- Insulating core of a 24 V cable plug: holds three contacts and a lamp board inside a clear housing.
- Datum: the housing's rim and centre, up positive. The housing is 25 mm square inside, narrowing 0.5° a side. A central boss comes down to 23.5; an M3 screw passes through it and clamps the plug.
- The wall opposite the cable gland, on the left when seen from above with the bladeless side nearest, has a round dent, 8 mm across and 0.5 deep, centred at 16. The carrier must hold there, yet come out for wiring.
- The rim sinks 0.3 mm into a gasket.
- Blades, 6.3 x 0.8 mm, enter on three sides, 9 mm from the centre, up to 9.8. The plug must fit one way only.
- Contacts stand across the blades from 1.5 up: 0.6 mm thick, 4.4 wide, with barbs 5.2 wide just below 15 and shoulders 6 wide at 15.
- The board, 22.4 wide and 1 thick, stands from 13 up, 7.8 mm from the centre on the bladeless side.
- 20,000 a year.

Live parts call for a flame-retardant insulator, and a snap needs some give: PA6 V0, moulded.

The block is 24.8 mm square, from 0.3 to 15 mm, so its sole meets the gasket once the rim has sunk in. A central post rises to the boss at 23.5 and takes the screw's clamping force.

Three cross-shaped pockets take contact and blade. They are 5 mm wide for the contacts, so the 5.2 mm barbs bite. Each slot flares at the sole to guide its blade. The fourth side has no slot, which stops a wrongly turned plug. A groove, 1.15 mm wide and 2 deep, holds the board.

A nib fills the foot of the dent. Its top slopes at 30° to the wall as a lead-in, and its lower edge catches. A notch, 4 mm wide, in the sole's edge on the same side takes a screwdriver that levers the housing off. Further pockets, down to a 1.2 mm floor, keep the walls even.

CAD program (CadQuery, mm):

```python
"""Contact carrier. Its fourth side has no slot, so the plug goes on one way only."""

from math import radians, tan
import cadquery as cq

LEAD_IN = 30  # degrees to the plug's axis, for the nib's slope and the blades' funnels
BLADE_W = 6.3
BLADE_T = 0.8
BLADE_R = 9
DRAFT = 0.5
PLUG_WALL = 1.5
SCREW_SEAT = 25
SCREW_HOLE = 3.4
GLAND_Z = 16
SOLE_Z = 0.3  # the rim sinks so far into the gasket before the carrier's sole bears on it
CARRIER_W, CARRIER_H, CARRIER_FLOOR, POST_D = 24.8, 15, 1.5, 5.6
DENT_D, NIB_X, NIB_H, NIB_DRAFT = 8, -12.2, 0.65, 5  # the carrier's nib snaps into a dent in the wall opposite the gland
PRY, PRY_Y = (1.8, 4, 3), 7  # a notch to lever that wall off the nib
FLARE = 0.8  # room round each blade at the mouth of its slot
CONTACT_T = 0.6
SOCKET_W = 5
BOARD_L = 22.4
BOARD_W = 11.8
BOARD_T = 1
BOARD_Y = 7.8
BOARD_Z = 13


def drafted(d, z0, z1, draft=DRAFT):
    """A round, narrowing from z0 toward z1."""
    h = abs(z1 - z0)
    cone = cq.Solid.makeCone(
        d / 2, d / 2 - h * tan(radians(draft)), h, cq.Vector(0, 0, z0), cq.Vector(0, 0, z1 - z0)
    )
    return cq.Workplane(obj=cone)


def rounded(w, h, r):
    """A rectangle with rounded corners."""
    return cq.Sketch().rect(w, h).vertices().fillet(r)


def level(z):
    return cq.Workplane("XY", origin=(0, 0, z))


def poles(z):
    """The three blades' places, with x pointing outward."""
    return level(z).polarArray(BLADE_R, 0, 180, 3)


def sole_recesses():
    """In the carrier's sole: a funnel for each blade, and the pry notch."""
    funnels = (
        poles(SOLE_Z)
        .rect(BLADE_T + 2 * FLARE, BLADE_W + 2 * FLARE)
        .extrude(CARRIER_FLOOR - SOLE_Z, taper=LEAD_IN)
    )
    notch = (
        cq.Workplane("XY")
        .box(*PRY, centered=(True, True, False))
        .translate((-CARRIER_W / 2, PRY_Y, 0))
    )
    return funnels.union(notch)


def nib():
    """Fills the foot of the housing's dent, and slopes back to the carrier's top as a lead-in."""
    boss = (
        drafted(DENT_D - 0.2, NIB_X, NIB_X - NIB_H, draft=NIB_DRAFT)
        .rotate((0, 0, 0), (0, 1, 0), 90)
        .translate((0, 0, GLAND_Z))
    )
    below_slope = (
        cq.Workplane("XZ")
        .polyline([
            (NIB_X, CARRIER_H),
            (NIB_X - NIB_H, CARRIER_H - NIB_H / tan(radians(LEAD_IN))),
            (NIB_X - NIB_H, CARRIER_H - DENT_D),
            (NIB_X, CARRIER_H - DENT_D),
        ])
        .close()
        .extrude(DENT_D, both=True)
    )
    return boss.intersect(below_slope)


pocket_depth = CARRIER_H - CARRIER_FLOOR
corner_pockets = (
    level(CARRIER_H)
    .rarray(15.4, 15.4, 2, 2)
    .placeSketch(rounded(6.4, 6.4, 1))
    .extrude(-pocket_depth, taper=DRAFT)
)
side_pocket = (
    level(CARRIER_H)
    .pushPoints([(0, -8.7)])
    .placeSketch(rounded(6, 4.4, 1))
    .extrude(-pocket_depth, taper=DRAFT)
)
sockets = (
    poles(CARRIER_H)
    .rect(SOCKET_W, CONTACT_T + 0.4)
    .extrude(-pocket_depth, taper=DRAFT)
)
blade_slots = (
    poles(CARRIER_H)
    .rect(BLADE_T + 0.6, BLADE_W + 0.7)
    .extrude(-CARRIER_H, taper=DRAFT)
)
board_slot = (
    cq.Workplane("XY")
    .box(BOARD_L + 0.3, BOARD_T + 0.15, BOARD_W, centered=(True, True, False))
    .translate((0, -BOARD_Y - BOARD_T / 2, BOARD_Z))
)

result = (
    level(SOLE_Z)
    .placeSketch(rounded(CARRIER_W, CARRIER_W, 1.2))
    .extrude(CARRIER_H - SOLE_Z, taper=DRAFT)
    .union(nib())
    .cut(drafted(10, CARRIER_H, CARRIER_FLOOR))
    .cut(corner_pockets)
    .cut(side_pocket)
    .cut(sockets)
    .cut(blade_slots)
    .cut(board_slot)
    .cut(sole_recesses())
    .union(drafted(POST_D + 0.4, CARRIER_FLOOR, SCREW_SEAT - PLUG_WALL))
    .cut(drafted(SCREW_HOLE + 0.4, 0, SCREW_SEAT))
)
```
